Design the rear half of a hollow drive shaft that turns a robot's bend axis. A 12 mm shaft spins inside it at its own speed.

Measured from the rear face of the belt pulley:
- pulley, 25 mm bore with a 4 mm keyway, 0–24
- ball bearing 6805 (25 × 37 × 7), 26–33, its inner ring bonded on
- second 6805 at 502–509, pushed on from the rear after the shaft is in place; it needs a firm seat and a stop behind it
- front tube with a 24.95 mm socket, pressed on over 509–539
- needle bearing for the inner shaft, 16 mm outside and 14 long, at 524.5–538.5
- a thrust washer of the inner shaft ends at −1

Torque is 3.3 N m, or 13.5 at the motor's peak, at about 2,100 rpm. The belt pulls with 330 N. Quantity: 400 a year.

A C45 tube, 25 mm outside and 15 inside, leaves 1.5 mm round the inner shaft. Peak torque causes only about 5 MPa of shear, so stiffness and fits settle the design.

The second bearing must travel nearly the whole length before it grips. The outside is therefore ground in three steps: 24.98 mm at the rear for the pulley and the bonded bearing, 24.6 along the middle, and 25.01 over the last 42 mm. The bearing slides freely until it reaches its seat, where the front tube's end stops it. A circlip groove of 23.9 mm holds it from behind. The same 25.01 mm gives the front tube 0.06 mm of press.

The front end is reamed to 16.00 mm, 15 deep, for the needle bearing. The bearing goes in first; the front tube, 30 mm outside, is then pressed on right over it and closes the bore by about 0.016 mm, to 15.984. The bearing's N6 fit allows no less than 15.980: a bore reamed to 15.98 would end at 15.964, and the needles could lose their play. The keyway is 4 wide, 16 long and 2.5 deep, which leaves 2.5 mm of wall; a larger key would thin it further.

The model, in build123d:

```python
"""Bend shaft."""

import math
from collections import namedtuple
from build123d import *

X, Y, Z = Vector(1, 0, 0), Vector(0, 1, 0), Vector(0, 0, 1)


def seat(origin, way, across=None):
    """A place on a face: its z points out of the metal."""
    return Plane(origin, (Y if abs(way.X) > 0.9 else X) if across is None else across, way)


def several(places):
    return places if isinstance(places, list) else [places]


FOREARM_L = 1225
STOCK = 3
DRAFT = 1.5
KEY_W = 4
GEAR_KEY = 10
PULLEY_KEY = 16
KEY_SEAT = 2.5
SMALL_CLIP_SLOT = 1.3
SMALL_CLIP_GROOVE = 23.9
Mitre = namedtuple("Mitre", "module teeth face bore hub front mount screw")
SMALL_MITRE = Mitre(1.5, 20, 6, 12, 22, 11.5, 27, 4)
BEARINGS = {"6209": (45, 85, 19), "6005": (25, 47, 12), "6805": (25, 37, 7), "6808": (40, 52, 7), "6901": (12, 24, 6), "6201": (12, 32, 10)}
BELT_W = 20
BELT_EDGE = 2
PULLEY_W = BELT_W + 2 * BELT_EDGE
WRIST_BELTS = {"R": (47, 75, 118.5, 48), "B": (47, 84, 45, 22), "T": (36, 66, 0, -4)}  # pulley teeth, belt teeth, bearing of the motor, x of the pulley


def rounded(corners):
    """A face from corners (u, v) or (u, v, radius)."""
    points, joints = [Vector(*c[:2]) for c in corners], []
    for k, (corner, here) in enumerate(zip(corners, points)):
        radius = corner[2] if len(corner) > 2 else 0
        a, b = (points[k - 1] - here).normalized(), (points[(k + 1) % len(points)] - here).normalized()
        half = math.radians(a.get_angle(b)) / 2
        leg = radius / math.tan(half)
        joints.append([here + a * leg, here + (a + b).normalized() * (radius / math.sin(half) - radius), here + b * leg] if radius else [here])
    edges = []
    for joint, following in zip(joints, joints[1:] + joints[:1]):
        edges += [Edge.make_three_point_arc(*joint)] if len(joint) > 1 else []
        edges += [Edge.make_line(joint[-1], following[0])] if (joint[-1] - following[0]).length > 1e-6 else []
    shape = Face(Wire(edges))
    return shape if shape.normal_at().Z > 0 else rounded(corners[::-1])


def oblong(u0, u1, v0, v1, radius=0):
    return [(u0, v0, radius), (u1, v0, radius), (u1, v1, radius), (u0, v1, radius)]


def centred(wide, high, radius=0):
    return oblong(-wide / 2, wide / 2, -high / 2, high / 2, radius)


def block(place, corners, up, down=0, edge=0, under=0, draft=DRAFT):
    """An outline drawn up and down from its parting plane with draft, and the far edges rounded."""
    halves = []
    for height, radius in ((up, edge), (down, under))[:2 if down else 1]:
        with BuildPart() as half:
            extrude(rounded(corners), height, taper=draft)
            if radius:
                fillet(half.faces().sort_by(Axis.Z)[-1].edges(), radius)
        halves.append(half.solid())
    return (halves[0].fuse(halves[1].mirror(Plane.XY)) if down else halves[0]).moved(place.location)


def prism(place, corners, height, edge=0):
    return block(place, corners, height, edge=edge, draft=0)


def revolved(profile, place=Plane.XY):
    """A profile of (radius, height) or (radius, height, fillet) turned about the place's z."""
    with BuildPart() as body:
        revolve(Plane.XZ * rounded(profile), Axis.Z)
    return body.solid().moved(place.location)


def sleeve(bore_d, outer_d, z0, z1):
    return revolved(oblong(bore_d / 2, outer_d / 2, z0, z1))


def rods(places, d, z0, z1):
    return [Solid.make_cylinder(d / 2, z1 - z0, p.offset(z0)) for p in several(places)]


def remove(solids):
    add(solids, mode=Mode.SUBTRACT)


FEATURES, CUTS = [], []  # of this one piece; the cuts wait here until they are made


def note(part, kind, **sizes):
    FEATURES.append(dict(kind=kind, **sizes))


def cut(part, solids):
    CUTS.extend(several(solids))


def machined(part):
    """Makes all the cuts so far in one go."""
    if CUTS:
        remove(CUTS)
        CUTS.clear()


def finished(part):
    machined(part)
    piece = part.part
    piece.features = FEATURES
    return piece


def turned(part, profile):
    revolve(Plane.XZ * rounded(profile), Axis.Z)
    note(part, "turned", profile=profile, blank=part.part)


def pocket(part, place, wide, high, radius, depth=0, rise=STOCK + 2):
    cut(part, prism(place.offset(-depth), centred(wide, high, radius), depth + rise))
    note(part, "pocket", places=[place], wide=wide, high=high, radius=radius, depth=depth, rise=rise)


def drilled(part, places, d, depth, through=True, ream=False):
    cut(part, rods(places, d, -depth, 0.5))
    note(part, "hole", places=several(places), d=d, depth=depth, through=through, ream=ream, tap=None)


def keyway(part, shaft_d, height, length=GEAR_KEY):
    pocket(part, seat((shaft_d / 2, 0, height), X, Z), length, KEY_W, KEY_W / 2, KEY_SEAT, rise=1)


B_SHAFT, B_JOINT = (WRIST_BELTS["B"][3] - 0.9, FOREARM_L - SMALL_MITRE.mount - 1), (531, 561)  # its two tubes overlap at the joint
B_MIDDLE = B_JOINT[0] - BEARINGS["6805"][2]  # the middle bearing lies between the front tube's end and a circlip
B_CLIP = B_MIDDLE - B_SHAFT[0] - SMALL_CLIP_SLOT
B_ROUNDS = [(24.98, 0, 36), (24.6, 36, B_CLIP - 4), (25.01, B_CLIP - 4, B_JOINT[1] - B_SHAFT[0])]  # diameter, from, to: the rear end g6, the relief, and the middle bearing's seat k6
B_TUBE = (15, 25)
NEEDLE_D = 16
NEEDLE_W = 14
PULLEY_KEYS = {axis: x + PULLEY_W / 2 for axis, (*_, x) in WRIST_BELTS.items()}


def shaft_profile(d, length, bore_d=0, lead_in=(0.5, 0.5)):
    deep, long = lead_in
    return [(bore_d / 2, 0), (d / 2 - deep, 0), (d / 2, long), (d / 2, length - long), (d / 2 - deep, length), (bore_d / 2, length)]


def needle_seat(part, places):
    drilled(part, places, NEEDLE_D, NEEDLE_W + 1, through=False, ream=True)  # the front tube's press closes it by 0.016, to N6 for the drawn cup


def make_bend_shaft():
    """The rear tube. Its rear end is z = 0, 0.9 behind the pulley's rear face. The middle bearing slides freely up to its seat. The needle bearing in the front end halves the inner shaft's span"""
    (rear, _, step), (relief, _, rise), (journal, _, length) = B_ROUNDS
    with BuildPart() as p:
        turned(p, shaft_profile(rear, length, B_TUBE[0])[:3] + [(rear / 2, step), (relief / 2, step), (relief / 2, rise), (journal / 2, rise)] + shaft_profile(journal, length, B_TUBE[0])[3:])
        remove(sleeve(SMALL_CLIP_GROOVE, journal + 2, B_CLIP, B_CLIP + SMALL_CLIP_SLOT))
        needle_seat(p, seat((0, 0, length), Z))
        keyway(p, B_TUBE[1], PULLEY_KEYS["B"] - B_SHAFT[0], PULLEY_KEY)
        return finished(p)


result = make_bend_shaft()
```
